On the 0.8 mm shaft of a tiny motor, this pinion starts the gear train of a micro servo and must carry 1.23 mN m without slipping, at up to 31,000 rpm. Measured from the motor's front face, a round boss 4 mm across rises to 0.6 mm, the shaft ends at 2.4 mm, and the wheel it drives lies between 1.0 and 1.6 mm; that wheel has 50 teeth of module 0.2 at 20 degrees, shifted in by half a module, on an axis 5.8 mm away. We need 100,000 a year, for greased running indoors.

The spacing fixes the tooth count: 2 × 5.8/0.2 - 50 = 8. So few teeth would be undercut, so they are shifted out by half a module, to match the wheel, and come to 2.16 mm over their tips.

Drawn brass pinion wire arrives with the teeth on it. Each piece only needs drilling, sizing and parting off, which suits 100,000 a year. The bore is 0.012 mm tight on the shaft. Over 1.4 mm of length, 1.23 mN m needs about 6 MPa of grip at a friction of 0.15. Only 0.26 mm of brass is left between bore and tooth root, so a much tighter fit could split it. The length also covers the 0.6 mm wheel with room to spare for axial scatter.

The part in OpenSCAD (millimetres):

```openscad
// Motor pinion; z = 0 is its end nearer the motor, which sits 0.8 mm from the motor's front face.

$fn = 96;

MODULE = 0.2;
TEETH = 8;
PRESSURE_ANGLE = 20;
SHIFT = 0.5;    // pinions are shifted out and their tips cut back, in modules
TIP_CUT = 0.1;
BACKLASH = 0.005;
MOTOR_PINION_L = 1.4;
MOTOR_PINION_GRIP = 0.012;
MOTOR_SHAFT = 0.8;
MOTOR_PINION_BORE = MOTOR_SHAFT - MOTOR_PINION_GRIP;

FLANK_STEPS = 12;
ROOT_STEPS = 6;

function tip_diameter(m, teeth, shift) = m * (teeth + 2 + 2 * shift - 2 * TIP_CUT);
function involute(a) = tan(a) * 180 / PI - a;
function polar(r, a) = [r * cos(a), r * sin(a)];

// The outline of involute teeth, one of them on +x.
module toothed(m, teeth, shift, backlash) {
    base = m * teeth / 2 * cos(PRESSURE_ANGLE);
    root = m * (teeth / 2 - 1.25 + shift);
    top = tip_diameter(m, teeth, shift) / 2;
    thickness = m * (PI / 2 + 2 * shift * tan(PRESSURE_ANGLE)) - backlash;
    pitch = 360 / teeth;

    // half the angle that a tooth spans at radius r
    function half(r) = thickness / (m * teeth) * 180 / PI
        + involute(PRESSURE_ANGLE) - involute(acos(min(base / r, 1)));

    // closer together near the base circle, where the involute bends most
    radii = [for (i = [0:FLANK_STEPS]) base + (top - base) * pow(i / FLANK_STEPS, 2)];
    gap = pitch - 2 * half(base);

    polygon([
        for (k = [0:teeth - 1])
            let (middle = k * pitch)
            each concat(
                [for (i = [0:FLANK_STEPS]) polar(radii[i], middle - half(radii[i]))],
                [polar(top, middle)],
                [for (i = [FLANK_STEPS:-1:0]) polar(radii[i], middle + half(radii[i]))],
                [for (i = [0:ROOT_STEPS]) polar(root, middle + half(base) + gap * i / ROOT_STEPS)]
            )
    ]);
}

linear_extrude(MOTOR_PINION_L)
    difference() {
        toothed(MODULE, TEETH, SHIFT, BACKLASH);
        circle(d = MOTOR_PINION_BORE);
    }
```
